- Needed: 1,600 a year, for voice-coil actuators.
- The part sits on a magnet and turns its flux outwards, through a moving coil, to a surrounding steel cup with a 36 mm bore.
- Datum: the magnet's top face. The magnet is neodymium, 20 mm wide and 10 mm high.
- The coil is 12 mm long and centred 2.5 mm above the datum. The flux should be centred there too.
- The coil's former has a 24 mm bore and may run 1.9 mm off axis without touching.
- A circuit board lies 10.5 mm above the datum and can come 1.1 mm closer.
- Indoor air; no load apart from the magnet's pull.

The part must carry flux and keep out of the coil's way, so it is a plain disc of free-cutting steel 11SMnPb30, turned, faced on both sides and zinc plated.

Its diameter is the magnet's 20 mm. That collects the whole face's flux and leaves 2 mm to the former, just above its 1.9 mm error.

The thickness is 5 mm. The coil's centre lies 2.5 mm above the magnet, so the disc's mid-height meets it. The rim then has π x 20 x 5 = 314 mm², the same as the magnet's face, so the flux is not squeezed as it turns outwards. The upper edge has a 0.4 mm chamfer; the lower stays sharp and gives the bond its full area.

CAD program (OpenSCAD, mm):

```openscad
// Pole piece.

$fn = 96;

BREAK = 0.4;
MAGNET_D = 20;
POLE_H = 5;

// A disc about the z axis with its top rim chamfered.
rotate_extrude()
    polygon([
        [0, 0],
        [MAGNET_D / 2, 0],
        [MAGNET_D / 2, POLE_H - BREAK],
        [MAGNET_D / 2 - BREAK, POLE_H],
        [0, POLE_H]
    ]);
```
